- Covers the lower front of a floor-standing laboratory instrument and lets air through to its fan.
- Datums: the cabinet's centre line (right is positive), the floor, and the front face of a 2 mm steel bulkhead behind the cover.
- The bulkhead has 6 mm holes for 4.2 × 16 tapping screws, driven from behind, at −205 and 295 mm across and 125, 500 and 825 mm up.
- The fan's opening is 116 mm across, on the centre line, 210 mm up.
- The cover above bows forward of the bulkhead by 126 mm at −235, 180 at 0, 159 at 200, 124 at 275 and 88 at 345. This cover must follow it.
- Neighbours: a column cover ends at −237, the side panel's face is at 345, and a deck lies 877 mm up. Castor wheels 44 mm high swing beneath. The column cover and the side panel end 55 mm above the floor. The column cover has grooves 1 mm deep and 1.5 mm high, with lower edges 140 and 527 mm up, for this cover to carry on.
- Fingers must stay out, and ethanol wipes are usual.
- 150 a year, with little money for tooling.

A bowed cover 580 mm wide and over 800 mm high would need a large hard tool for injection moulding, which 150 a year doesn't repay. Polyurethane is poured into a cheap mould instead, then painted. Walls are about 4 mm.

The shell is open at the back and top and closed below. Walls, bosses and air slots all run front to back, so the casting draws in that direction.

Six slots, 393 mm long and 6 mm high, are centred at the fan's height. At 6 mm they are too low for a finger, as long as the bars between them hold. These are 8 mm high and 4 mm thick. Over the full 393 mm, at a modulus of 2,000 MPa, each would bend 0.9 mm per newton at its middle, and some 3 N on each of two bars would let a 12 mm finger in. Three bridges 9 mm wide therefore divide each slot into four lengths of 91.5 mm. A bar then bends about 0.01 mm per newton, and the slots still open 6 × 366 × 6 = 13,200 mm², more than the fan's 10,600 mm².

Six 14 mm bosses take the screws from behind, so none shows. They are over 100 mm long, so a 4 mm rib ties each to the nearest side wall. After the bulkhead 14 mm of screw remains, in pilot holes 18 mm deep.

The cover stops 2 mm from the column and 0.5 mm below the deck. Two shallow grooves run round it.

The model, in CadQuery:

```python
"""Lower front. x = 0 is the cabinet's centre line and z = 0 the floor; y runs backward, from 88 mm in front of the bulkhead's face."""

import cadquery as cq

SIDE = 345
SKIRT = 55
FRONT = 88
COLUMN = -237
GAP = 2
WALL = 4
DECK = 877
LOWER_BOW = [(COLUMN + GAP, -38), (0, -92), (200, -71), (275, -36), (SIDE, 0)]
GROOVES = (140, 527)
VENT_X, VENT_Z, VENT_PITCH, VENT_COUNT, VENT_HIGH = (-205, 188), 175, 14, 6, 6
VENT_PARTS, BRIDGE = 4, 9
VENT_LONG = (VENT_X[1] - VENT_X[0] - (VENT_PARTS - 1) * BRIDGE) / VENT_PARTS
BOSS_X, BOSS_Z = (-205, 295), (125, 500, 825)
LOWER_BOSSES = [(x, z) for x in BOSS_X for z in BOSS_Z]
PILOT = 3.4
HEIGHT = DECK - SKIRT - 0.5


def cover(inset, z, height, back):
    """A cover's outline from above, extruded: arcs through the points of its bow, then back to the frame."""
    (x0, y0), *middle, (x1, y1) = LOWER_BOW
    bow = [(x0 + inset, y0 + inset), *[(x, y + inset) for x, y in middle], (x1 - inset, y1 + inset)]
    return (
        cq.Workplane("XY", origin=(0, 0, z))
        .moveTo(*bow[0])
        .threePointArc(bow[1], bow[2])
        .threePointArc(bow[3], bow[4])
        .lineTo(bow[4][0], back)
        .lineTo(bow[0][0], back)
        .close()
        .extrude(height)
    )


# The room inside, less the bosses and the ribs that tie them to the sides
room = cover(WALL, SKIRT + WALL, HEIGHT, FRONT + WALL)
for x, edge in zip(BOSS_X, (COLUMN, SIDE)):
    ribs = (
        cq.Workplane("XZ", origin=(0, 120, 0))
        .pushPoints([((x + edge) / 2, z) for z in BOSS_Z])
        .rect(abs(edge - x), WALL)
        .extrude(240)
    )
    room = room.cut(ribs)
room = room.cut(
    cq.Workplane("XZ", origin=(0, FRONT + 1, 0)).pushPoints(LOWER_BOSSES).circle(14 / 2).extrude(250)
)

body = cover(0, SKIRT, HEIGHT, FRONT)
for z in GROOVES:
    groove = cover(-2, z, 1.5, FRONT + WALL).cut(cover(1, z, 1.5, FRONT + WALL))
    body = body.cut(groove)
body = body.cut(room)

# Pilot holes for 4.2 mm tapping screws
pilots = cq.Workplane("XZ", origin=(0, FRONT, 0)).pushPoints(LOWER_BOSSES).circle(PILOT / 2).extrude(18)

# Air slots, with bridges that keep a finger from spreading the bars between them
vent_x = [VENT_X[0] + VENT_LONG / 2 + k * (VENT_LONG + BRIDGE) for k in range(VENT_PARTS)]
vents = (
    cq.Workplane("XZ", origin=(0, -30, 0))
    .pushPoints([(x, VENT_Z + k * VENT_PITCH) for x in vent_x for k in range(VENT_COUNT)])
    .rect(VENT_LONG, VENT_HIGH)
    .extrude(70)
)

result = body.cut(pilots).cut(vents)
```
